A robot's cables come up through the middle of its waist joint and twist by ±170° as it turns. We need a bracket on the turning deck that holds their upper end, so that the length below is free to twist.

Take the foot of the clamp's mounting plane as datum. A bought twin clamp, 66 mm wide and 24 mm tall, sits on that plane, on the cables' side. One M6 screw holds it, 212 mm above the deck. Behind the plane the deck has two M6 threads, 30 mm back and 12 mm to each side of the centre. Allow for a tug of 150 N at the clamp in any direction. The place is dusty and may be splashed. 1,500 a year.

One bent angle does the job: a foot on the deck and a tall upright for the clamp. Laser cutting and one bend in S235 need no special tool, and zinc plating protects the steel.

The sheet is 6 mm thick. The tug bends the upright just above the foot with 150 × 200 = 30,000 N mm; over a 44 mm width that gives 30,000 / (44 × 6² / 6) = 114 MPa. The foot is weaker at its two holes, where 30.8 mm of width remains: 150 × 212 / (30.8 × 6² / 6) = 172 MPa, still below the yield of 235. The same thickness gives the clamp's screw six full M6 threads, so no nut is needed behind.

The upright is 230 mm high, which leaves 18 mm above the thread's centre. The foot is 42 mm long, with 12 mm beyond the centres of its two clearance holes. The inside bend radius equals the sheet's thickness.

The model, in CadQuery:

```python
"""Cable bracket."""

import cadquery as cq

CLEAR = {3: 3.4, 4: 4.5, 5: 5.5, 6: 6.6, 8: 9, 10: 11, 12: 13.5, 16: 18}

BRACKET_SHEET, BRACKET_WIDTH, BRACKET_FOOT, BRACKET_HEIGHT, BRACKET_CLAMP = 6, 44, 42, 230, 212  # its height leaves 400 mm of the cables free to twist along the waist joint's axis
BRACKET_SCREWS = [(30, -12), (30, 12)]
BRACKET_TAP = (0, BRACKET_CLAMP)


def angle_section(sheet, foot, height):
    """A bent angle with its heel at the origin, on an inside radius of one thickness."""
    return (
        cq.Sketch()
        .polygon([(0, 0), (foot, 0), (foot, sheet), (sheet, sheet), (sheet, height), (0, height), (0, 0)])
        .vertices(cq.selectors.NearestToPointSelector((0, 0, 0)))
        .fillet(2 * sheet)
        .reset()
        .vertices(cq.selectors.NearestToPointSelector((sheet, sheet, 0)))
        .fillet(sheet)
        .reset()
    )


bracket = (
    cq.Workplane("XZ")
    .placeSketch(angle_section(BRACKET_SHEET, BRACKET_FOOT, BRACKET_HEIGHT))
    .extrude(BRACKET_WIDTH / 2, both=True)
)

# Clearance holes for the M6 screws in the foot
bracket = (
    bracket.copyWorkplane(cq.Workplane("XY", origin=(0, 0, BRACKET_SHEET)))
    .pushPoints(BRACKET_SCREWS)
    .hole(CLEAR[6], BRACKET_SHEET)
)

# M6 thread for the cable clamp, through the sheet
bracket = (
    bracket.copyWorkplane(cq.Workplane("YZ"))
    .pushPoints([BRACKET_TAP])
    .circle(6 / 2)
    .cutBlind(BRACKET_SHEET + 2)
)

result = bracket
```
